Inside a prosthetic finger a coupling member makes the middle joint bend in step with the knuckle. It joins two parallel hardened steel pins of 2 mm, 22.2 mm apart, swings on them through the finger's 90° of bend, and runs in a slit 1.6 mm wide that leaves a radius of 2.2 mm free round each pin. When the tendon pulls its hardest the member is pushed together with about 225 N. Grease is scarce and sweat gets in; 200 are needed a year.

A flat strip with two eyes does this, and its weak direction is sideways, across the slit. I choose phosphor bronze, which runs on hardened pins with little grease and stands sweat.

Sheet of 1.21 mm leaves about 0.2 mm on each side in the slit. With a waist of 1.8 mm the second moment is 1.8 × 1.21³ / 12 = 0.27 mm⁴, and between pins 22.2 mm apart the strip buckles at about 585 N. That is 2.6 times the 225 N.

Each eye is 3.8 mm across, which keeps 0.3 mm from the slit's end. Round a 2.05 mm hole it leaves 2.1 mm² of section, so the same force in tension would be about 106 MPa.

The outline is laser-cut. The holes are drilled, because they are bearings and a laser's edge is too rough; 0.05 mm of play keeps the two joints closely in step.

The model, in FreeCAD:

```python
"""Link."""

import FreeCAD as App
import Part
from FreeCAD import Vector
from math import cos, dist, radians, sin

LENGTH = 23
ANCHOR_R, ANCHOR_PIN_D = 4, 2
CRANK_R, CRANK_ANGLE = 4, -60
LINK_T, LINK_W, LINK_RIM, LINK_PLAY = 1.21, 0.9, 0.9, 0.05  # a link's width is a share of its pins' diameter
ANCHOR_AT = 30


def polar(r, angle):
    return r * cos(radians(angle)), r * sin(radians(angle))


def link_length():
    """A link crosses its segment, from an anchor above the near joint's pin to a crank below the far one's."""
    x, z = polar(CRANK_R, CRANK_ANGLE)
    return dist(polar(ANCHOR_R, ANCHOR_AT), (LENGTH + x, z))


def link_pitch():
    return round(link_length(), 1)


pitch, d = link_pitch(), ANCHOR_PIN_D
width = LINK_W * d

bar = Part.makeBox(pitch, width, LINK_T, Vector(-pitch / 2, -width / 2, 0))
ends = [Vector(-pitch / 2, 0, 0), Vector(pitch / 2, 0, 0)]
eyes = [Part.makeCylinder(d / 2 + LINK_RIM, LINK_T, p) for p in ends]
holes = [Part.makeCylinder((d + LINK_PLAY) / 2, LINK_T, p) for p in ends]

result = bar.multiFuse(eyes).removeSplitter().cut(holes)
Part.show(result)
```
